The thrust of a ball screw is taken by a matched pair of angular contact bearings in an aluminium block. Their outer rings must be clamped in their seat with 2 kN, and this part does it.

Measured from the screw's axis and the block's face:
- The outer rings are 22 mm across and stand 0.16 to 0.4 mm out of the face. Only they may be touched.
- A square lock nut turns with the inner rings, inside the part. It sweeps a circle of 17.3 mm.
- The block has two M4 threads at ±16 mm, on a line parallel to its 58 mm width; it is 32 mm high.
- A coupling of Ø20 starts 9 mm from the face and turns with the screw.
- The carriage works in a packing plant, behind a guard. 1,000 are needed a year.

The clamping force has to pass through the outer rings, not into the block. So the part is a flat plate that rests on the rings alone, and a gap to the block always remains.

A 19 mm bore clears the lock nut by 0.85 mm and leaves 1.5 mm of overlap on the outer ring. The outline is 42 × 28 mm with 3 mm corners.

The weak section runs through the bore, where two strips of 4.5 mm are left. Each screw pulls with 1 kN at 16 mm, and half the ring pushes back at about 6.5 mm, which makes 9.5 N m. At 5.8 mm thick this causes 188 MPa, under the 235 MPa of S235. Aluminium of that size would also bend three times as far.

The plate is laser-cut, ground flat on the bearing's side so that the ring is pressed evenly, and zinc plated. Tightening to 0.8 N m gives each M4 its 1 kN.

CAD program (CadQuery, mm):

```python
"""Bearing cover, with the screw's axis as Z. Its ground face, at z = 0 and 0.16 to 0.4 mm off the block's face, bears on the outer ring alone. Two screws at 0.8 N m clamp the pair with 2 kN, which closes it to its matched preload."""

import cadquery as cq

BEARING_OUTSIDE = 22
SUPPORT_LIP = 1.5
COVER_W = 42
COVER_H = 28
COVER_T = 5.8
COVER_R = 3
COVER_BOLT_Y = 16
CLEAR = {2: 2.4, 2.5: 2.9, 3: 3.4, 4: 4.5, 5: 5.5, 6: 6.6, 8: 9}

result = (
    cq.Workplane("XY")
    .rect(COVER_W, COVER_H)
    .extrude(COVER_T)
    .edges("|Z")
    .fillet(COVER_R)
    .faces(">Z")
    .workplane(origin=(0, 0, COVER_T))
    .hole(BEARING_OUTSIDE - 2 * SUPPORT_LIP)
    .pushPoints([(-COVER_BOLT_Y, 0), (COVER_BOLT_Y, 0)])
    .hole(CLEAR[4])
)
```
